Torque of up to 0.5 N m passes from a slip clutch through this shaft to a nylon tooth band, part of a 108-tooth wheel of module 1, 20° pressure angle and −0.3 shift, 60.5 mm away and 8.1 mm wide. With zero at the front of the tooth contact, a 4 mm bore bearing lies at 7.4 to 10.4 mm, the clutch's hexagonal bore of 3.5 mm across flats at 51.6 to 64.1 mm, a 3 mm bore bearing at 64.1 to 67.1 mm, and a sensor coupling of 3 mm bore from 68.1 mm, 3.5 mm deep. It must slide in from the front through all of them; 25 a year, in grease.

The centre distance leaves 2 × 60.5 − 108 = 13 teeth. So few would be undercut, so the pinion has +0.3 shift, above the 0.24 needed, which also matches the band. Its face is 7 mm wide, inside the band's 8.1 mm.

Assembly from the front means that the diameters may only fall toward the back. A 5.2 mm shoulder meets the front bearing, followed by a 3.99 mm journal, a hexagon of 3.45 mm across flats and a 2.99 mm tail. The hexagon's corners measure 3.98 mm, so it passes the front bearing, and its end locates the rear one.

Stainless 303 turns freely. Teeth and journals come from one set-up so that they run true; the teeth are hobbed and the hexagon milled. The pinion overhangs the bearing by 5.4 mm: 82 N × 5.4 mm / 6.24 mm³ = 71 MPa in bending. The torque adds 500 N mm / 12.5 mm³ = 40 MPa of shear, together √(71² + 3 × 40²) = 99 MPa, which the steel, with a yield point of about 240 MPa, carries easily.

The part in OpenSCAD (millimetres):

```openscad
// Pinion shaft. The pinion's face is at z = 0, the tail for the coupling at the far end; stations named _Y count from 64 in front of that face

$fn = 96;

MODULE = 1;
PRESSURE_ANGLE = 20;
PINION_TEETH = 13;
PINION_Y = [64, 71];
PINION_BACKLASH = 0.05;
SHIFT = 0.3;  // plus on the pinion, minus on the band
GEAR_W = 4;
LUG_Y = [72, 75.5];
WALL_Y = [127.5, 130.5];  // the frame's wall, which carries the rear bearing
SHIM = [3, 6, 1];  // DIN 988, spacer between the rear bearing and the coupling: bore, outside, thickness
BEARING_W = 3;
BEARING_FLANGE = [9.2, 0.6];
BEARING_YS = [LUG_Y[0] - BEARING_FLANGE[1], WALL_Y[1] + BEARING_FLANGE[1]];  // of the flanges' faces
LEAD_IN = 0.3;
SHAFT_D = 4;
JOURNAL_D = 3;
SHAFT_SLIP = 0.01;
SHOULDER_D = 5.2;
HEX_FLATS = 3.45;  // drives the clutch's hub
HUB_TIP = 0.3;  // stands out of the nut
HUB_FLANGE = [13, 1.2];
HUB_GAP = 0.3;  // to the frame's wall
LINING = [6.2, 12.5, 1];  // of the clutch: bore, outside, thickness
CLUTCH_WASHER = [6.05, 12, 0.5];  // DIN 988
DISC = [12.5, 6.2, 0.7, 1];  // DIN 2093 A: outside, bore, thickness, free height
DISC_SQUEEZE = 0.2;
CLUTCH_NUT = [10, 3];  // ISO 4035: across flats, height
FLANGE_Y = WALL_Y[0] - HUB_GAP - HUB_FLANGE[1];
GEAR_Y = FLANGE_Y - LINING[2] - GEAR_W;
DISCS_Y = GEAR_Y - CLUTCH_WASHER[2] - DISC[3] + DISC_SQUEEZE;
CLUTCH_NUT_Y = DISCS_Y - DISC[3] + DISC_SQUEEZE - CLUTCH_NUT[1];
HUB_Y = [CLUTCH_NUT_Y - HUB_TIP, BEARING_YS[1] - BEARING_W];
COUPLING = [8, 10, 3.5];  // diameter, length, depth of each bore
COUPLING_Y = BEARING_YS[1] + SHIM[2];
SHAFT_Y = [PINION_Y[0], COUPLING_Y + COUPLING[2]];
eps = 0.01;

function polar(r, angle) = [r * sin(angle), -r * cos(angle)];

function reverse(v) = [for (i = [len(v) - 1 : -1 : 0]) v[i]];

// Slope at the first point of the cubic through the first four, from spans h and chord slopes d.
function end_slope(h, d) =
    let (
        a = (d[1] - d[0]) / (h[0] + h[1]),
        b = (d[2] - d[1]) / (h[1] + h[2])
    )
    d[0] - h[0] * a + h[0] * (h[0] + h[1]) * (b - a) / (h[0] + h[1] + h[2]);

// Settles the inner slopes until the curvature is continuous.
function relax(m, h, d, rounds = 40) =
    rounds == 0 ? m :
    relax([for (i = [0 : len(m) - 1])
        i == 0 || i == len(m) - 1 ? m[i] :
        (3 * (h[i] * d[i - 1] + h[i - 1] * d[i]) - h[i] * m[i - 1] - h[i - 1] * m[i + 1])
            / (2 * (h[i - 1] + h[i]))
    ], h, d, rounds - 1);

// Smooth cubic curve through the points p.
function spline(p, steps = 6) =
    let (
        n = len(p) - 1,
        h = [for (i = [0 : n - 1]) norm(p[i + 1] - p[i])],
        d = [for (i = [0 : n - 1]) (p[i + 1] - p[i]) / h[i]],
        first = end_slope(h, d),
        last = end_slope(reverse(h), reverse(d)),
        m = relax([for (i = [0 : n]) i == 0 ? first : i == n ? last : d[i]], h, d)
    )
    [
        for (i = [0 : n - 1], j = [0 : steps - 1])
            let (u = j / steps)
            (1 + 2 * u) * pow(1 - u, 2) * p[i] + u * pow(1 - u, 2) * h[i] * m[i]
                + u * u * (3 - 2 * u) * p[i + 1] + u * u * (u - 1) * h[i] * m[i + 1],
        p[n]
    ];

// Half the angle, in degrees, that an involute tooth fills at radius r.
function half_tooth(mod, teeth, shift, backlash, r) =
    let (
        alpha = PRESSURE_ANGLE,
        base = mod * teeth / 2 * cos(alpha),
        roll = acos(min(base / r, 1)),
        thickness = mod * (PI / 2 + 2 * shift * tan(alpha)) - backlash
    )
    (thickness / (mod * teeth) + tan(alpha) - tan(roll)) * 180 / PI - alpha + roll;

// Points on one flank of the tooth at that angle, from root to tip.
function flank(mod, teeth, shift, backlash, middle, side) =
    let (
        root = mod * (teeth / 2 - 1.25 + shift),
        tip = mod * (teeth / 2 + 1 + shift)
    )
    spline([for (k = [0 : 5])
        let (r = root + (tip - root) * k / 5)
        polar(r, middle + side * half_tooth(mod, teeth, shift, backlash, r))]);

module gear_outline(mod, count, shift, backlash) {
    polygon([for (k = [0 : count - 1])
        let (a = 90 + 360 * k / count)
        each concat(
            flank(mod, count, shift, backlash, a, -1),
            [polar(mod * (count / 2 + 1 + shift), a)],
            reverse(flank(mod, count, shift, backlash, a, 1))
        )]);
}

// Each length starts eps inside the thicker one before it.
module length_of_shaft(y0, y1) {
    translate([0, 0, y0 - SHAFT_Y[0] - eps])
        linear_extrude(y1 - y0 + eps)
            children();
}

union() {
    linear_extrude(PINION_Y[1] - PINION_Y[0])
        gear_outline(MODULE, PINION_TEETH, SHIFT, PINION_BACKLASH);

    length_of_shaft(PINION_Y[1], BEARING_YS[0])
        circle(d = SHOULDER_D);

    length_of_shaft(BEARING_YS[0], HUB_Y[0])
        circle(d = SHAFT_D - SHAFT_SLIP);

    length_of_shaft(HUB_Y[0], HUB_Y[1])
        circle(r = HEX_FLATS / 2 / cos(30), $fn = 6);

    // journal, with the lead-in at its end
    rotate_extrude()
        polygon([
            [0, HUB_Y[1] - SHAFT_Y[0] - eps],
            [(JOURNAL_D - SHAFT_SLIP) / 2, HUB_Y[1] - SHAFT_Y[0] - eps],
            [(JOURNAL_D - SHAFT_SLIP) / 2, SHAFT_Y[1] - SHAFT_Y[0] - LEAD_IN],
            [(JOURNAL_D - SHAFT_SLIP) / 2 - LEAD_IN, SHAFT_Y[1] - SHAFT_Y[0]],
            [0, SHAFT_Y[1] - SHAFT_Y[0]]
        ]);
}
```
